A small motor drives a robot vacuum's floor roller, and this pinion on its shaft turns the first gear wheel 2.75 times slower, at about 9,800 rpm and up to 26 mN m when hair jams the roller. Measured from the motor's face, the shaft is 2.3 mm across and ends at 6.8 mm, with a knurl 0.06 mm larger from 2.6 to 6.3 mm, and the motor's boss stands 2.2 mm high. The plastic wheel has 33 teeth of module 0.6, 20° pressure angle and −0.3 profile shift, runs 13.5 mm from the shaft and lies between 2.8 and 6.3 mm. It works in a greased, closed case; 60,000 a year.

A ratio of 2.75 to 33 teeth gives 12 teeth. Cut plainly, so few would be undercut at the root; a shift of +0.3 avoids that. It also cancels the wheel's −0.3, so the pair runs at its standard 13.5 mm.

The pinion has to grip a thin shaft for life. A plastic bore would creep and slip, so it is free-cutting brass, turned from bar, reamed to 2.3 mm and hobbed. It is pressed over the knurl, which bites into the bore. From bore to tooth root 1.9 mm of metal remains.

The teeth are 4.2 mm long against the wheel's 3.5 mm. Placed from 2.4 to 6.6 mm, they clear the boss and cover the wheel with at least 0.3 mm to spare at each end, so the pressing depth needs no adjusting. At the jam torque they carry 26 mN m / 3.6 mm = 7 N, which is little for brass.

The part in build123d (millimetres):

```python
"""Roller pinion. Z = 0 is its end away from the motor, 6.6 mm from the motor's face, and Z runs toward the motor; both ends are alike."""

from math import acos, cos, pi, radians, sin, tan
from build123d import *

DRAFT = 0.6
PINION = (0.6, 12, 0.3)
PINION_FACE = 4.2
BACKLASH = 0.06
FACE_385 = dict(shaft=2.3, boss=10, proud=2.2, screw=2.5, pitch=0.45, holes=[(0, -8), (0, 8)])
CUT = Mode.SUBTRACT


def discs(diameter, *points):
    with BuildSketch() as sketch:
        with Locations(*(points or [(0, 0)])):
            Circle(diameter / 2)
    return sketch.sketch


def solids(sketch, start, end, along="Z", draft=DRAFT):
    """The sketch, full size at start, narrowing by the draft toward end. Along X it is drawn as (y, z), along Y as (x, z)."""
    plane, way = {"Z": (Plane.XY, 1), "X": (Plane.YZ, 1), "Y": (Plane.XZ, -1)}[along]
    bodies = []
    for face in sketch.faces():
        body = Solid.extrude(face, (0, 0, abs(end - start)))
        if draft:
            body = body.draft(body.faces().sort_by(Axis.Z)[1:-1], Plane.XY, draft)
        bodies.append(plane.offset(way * start) * (body if way * (end - start) > 0 else body.mirror(Plane.XY)))
    return bodies


def rise(sketch, start, end, mode=Mode.ADD, along="Z", draft=DRAFT):
    """A drafted extrusion: a wall or boss from its root to its tip, or a pocket from its mouth to its floor."""
    add(solids(sketch, start, end, along, draft), mode=mode)


def straight(sketch, start, end, mode=Mode.ADD, along="Z"):
    rise(sketch, start, end, mode, along, 0)


def bore(diameter, start, end, *points, along="Z"):
    straight(discs(diameter, *points), start, end, CUT, along)


def gear_outline(module, teeth, shift):
    """Involute spur teeth of 20 degrees. A pinion has a tooth on its X axis, a wheel a gap."""
    pitch_r, pressure = module * teeth / 2, radians(20)
    base_r, root_r, tip_r = pitch_r * cos(pressure), pitch_r - module * (1.25 - shift), pitch_r + module * (1 + shift)
    involute = lambda angle: tan(angle) - angle
    thickness = module * (pi / 2 + 2 * shift * tan(pressure)) - BACKLASH
    half = lambda r: thickness / (2 * pitch_r) + involute(pressure) - involute(acos(min(base_r / r, 1)))
    radii = (root_r, (root_r + tip_r) / 2, tip_r)
    middles = [2 * pi * (k + 0.5 * (shift < 0)) / teeth for k in range(teeth + 1)]
    flank = lambda middle, side: [(r * cos(middle + side * half(r)), r * sin(middle + side * half(r))) for r in radii]
    edges = []
    for this, following in zip(middles, middles[1:]):
        up, down = flank(this, -1), flank(this, 1)
        edges += [Edge.make_three_point_arc(*up), Edge.make_line(up[2], down[2]), Edge.make_three_point_arc(*down[::-1]), Edge.make_line(down[0], flank(following, -1)[0])]
    return Face(Wire(edges))


gear = PINION
motor = FACE_385

with BuildPart() as part:
    straight(gear_outline(*gear), 0, PINION_FACE)
    bore(motor["shaft"], 0, PINION_FACE)

result = part.part
```
